The wrist of a palletizing robot forks round the tip of its forearm and swings on a shaft fixed in that tip.

Distances are from the middle of the tip, positive toward the levelling rod.

- Tip: faces at ±44 mm. Its bore is 34 mm from +44 to -40, then 31 mm to -44.
- The shaft must neither turn nor creep in the tip.
- On each side a loose sleeve, bore 30.06 mm and 14 mm long, must sit against the tip's face.
- Beyond each sleeve sits a taper bearing's inner ring, bore 30 mm, from 58 to 75 mm.
- Caps leave room to 79.5 mm.
- Stop impact: about 24 kN on the rod-side bearing, acting 62 mm from the middle.
- Greased and sealed; 200 a year.

The worst section is where the shaft leaves its grip on the rod side. There 24 kN act on a lever of 19 mm, and a 30 mm diameter sees about 170 MPa. Tempered 42CrMo4 takes that with a good reserve.

The middle is 34.06 mm in diameter, 0.06 mm over the tip's bore, so chilling and pressing hold it without a key or screw. It runs from -40 to +43 mm. At -40 its shoulder meets the step in the bore, which sets the position. At +43 it ends 1 mm inside the tip, so the loose sleeve bears on the tip and not on the shaft's shoulder.

Both ends are 30.02 mm, a light press for the bearing rings and a free fit for the sleeves. They stop at ±74 mm, 1 mm short of the rings' outer faces, and clear the caps.

All three seats are turned from bar and ground, since the fits are a few hundredths of a millimetre.

The model, in FreeCAD:

```python
"""Wrist shaft."""

import FreeCAD as App
import Part
from FreeCAD import Vector

TIP_HALF = 44
WRIST_SHAFT_D = 30.02
TIP_BORE, TIP_GRIP, TIP_SHOULDER = 34, 0.06, 4  # the wrist shaft's middle, 34 s6, is chilled and pressed in up to a shoulder
CHEEK_SEAT = 58
TAPER_32006_WIDTH = 17
WRIST_BEARING_Z = CHEEK_SEAT + TAPER_32006_WIDTH

lead = 0.6  # lead-in chamfer on each outer corner
end = WRIST_BEARING_Z - 1
r = WRIST_SHAFT_D / 2
grip_r = (TIP_BORE + TIP_GRIP) / 2
grip_bottom, grip_top = TIP_SHOULDER - TIP_HALF, TIP_HALF - 1

# Points (r, z) upward along the shaft
WRIST_SHAFT_OUT = [
    (0, -end),
    (r - lead, -end),
    (r, -end + lead),
    (r, grip_bottom),
    (grip_r - lead, grip_bottom),
    (grip_r, grip_bottom + lead),
    (grip_r, grip_top - lead),
    (grip_r - lead, grip_top),
    (r, grip_top),
    (r, end - lead),
    (r - lead, end),
    (0, end),
]

points = [Vector(x, 0, z) for x, z in WRIST_SHAFT_OUT]
half = Part.Face(Part.makePolygon(points + [points[0]]))
result = half.revolve(Vector(0, 0, 0), Vector(0, 0, -1), 360)
Part.show(result)
```
